Seven gearmotors per robot lie on flat plates and have to be held down by their bodies. Where you may grip, the body is 57 mm square and 28 mm long. Under it are two M5 threads, 42 mm either side of the motor's axis, on a line across it.

A 2 mm rubber pad, 48 x 15 mm, goes on top of the body so that the aluminium housing isn't crushed; it wants about 20% squeeze. At peak torque the hardest case is a wheel motor, which tries to roll with 15 N m and has nothing else to stop it. Some motors are slid along to tension a chain, so loosening must be quick and from above. Fourteen a year, for use in dust and vibration.

The motor rolls about its lower edge, 28.5 mm from the axis. The far screw is 70.5 mm from that edge and feels 15 / 0.0705 = 213 N, which an M5 takes easily. So one stiff bridge with two screws is enough.

I laser the whole outline from 15 mm 6061 plate, so there is no bending and the height comes true from the cut. The inside is 57.4 mm wide and 58.6 mm high. Motor and pad together stand 59 mm, so when the feet seat hard the pad is squeezed by 0.4 mm, whatever the screw torque.

Legs and crown are 6 mm thick. The feet are 8 mm high and reach out to 48.5 mm, with drilled 5.5 mm holes at 42 mm. The 15 mm width sits well inside the 28 mm of body. There is also a 4.5 mm hole in the crown.

CAD program (FreeCAD, mm):

```python
"""Motor strap."""

import FreeCAD as App
import Part
from FreeCAD import Vector

Z = Vector(0, 0, 1)
PAD = 2
M5_CLEAR = 5.5
FRAME_SQ = 57
STRAP_W = 15
STRAP_WALL = 6
STRAP_FOOT = 8
STRAP_HOLE = 42
STRAP_END = 48.5
CROWN_HOLE, CROWN_BOSS = 4.5, (10, 5)  # the hole's diameter; width and height of a boss that this strap is made without
STRAP_PLAY = 0.4
STRAP_SQUEEZE = 0.4


def drill(at, way, d, depth):
    """A hole from a point along a direction."""
    return Part.makeCylinder(d / 2, depth, Vector(*at), way)


def outline(points, width):
    """A solid through corners (y, z) or (y, z, corner radius), centred on x = 0."""
    corners = [Vector(-width / 2, p[0], p[1]) for p in points]
    solid = Part.Face(Part.makePolygon(corners + corners[:1])).extrude(Vector(width, 0, 0))
    for y, z, *own in points:
        if own:
            corner = Vector(0, y, z)
            edges = [e for e in solid.Edges if e.CenterOfMass.distanceToPoint(corner) < 0.001]
            solid = solid.makeFillet(own[0], edges)
    return solid


with_boss = False

half, crown = (FRAME_SQ + STRAP_PLAY) / 2, FRAME_SQ + PAD - STRAP_SQUEEZE
outside, top, (boss_w, boss_h) = half + STRAP_WALL, crown + STRAP_WALL, CROWN_BOSS
side = [(half, crown, 2), (half, 0), (STRAP_END, 0), (STRAP_END, STRAP_FOOT, 1), (outside, STRAP_FOOT, 2), (outside, top, 5)]
if with_boss:
    side += [(boss_w / 2, top, 1), (boss_w / 2, top + boss_h, 1)]
part = outline(side + [(-p[0], *p[1:]) for p in side[::-1]], STRAP_W)
for y in (-STRAP_HOLE, STRAP_HOLE):
    part = part.cut(drill((0, y, 0), Z, M5_CLEAR, STRAP_FOOT))
part = part.cut(drill((0, 0, crown), Z, CROWN_HOLE, STRAP_WALL + boss_h))

result = part
Part.show(result)
```
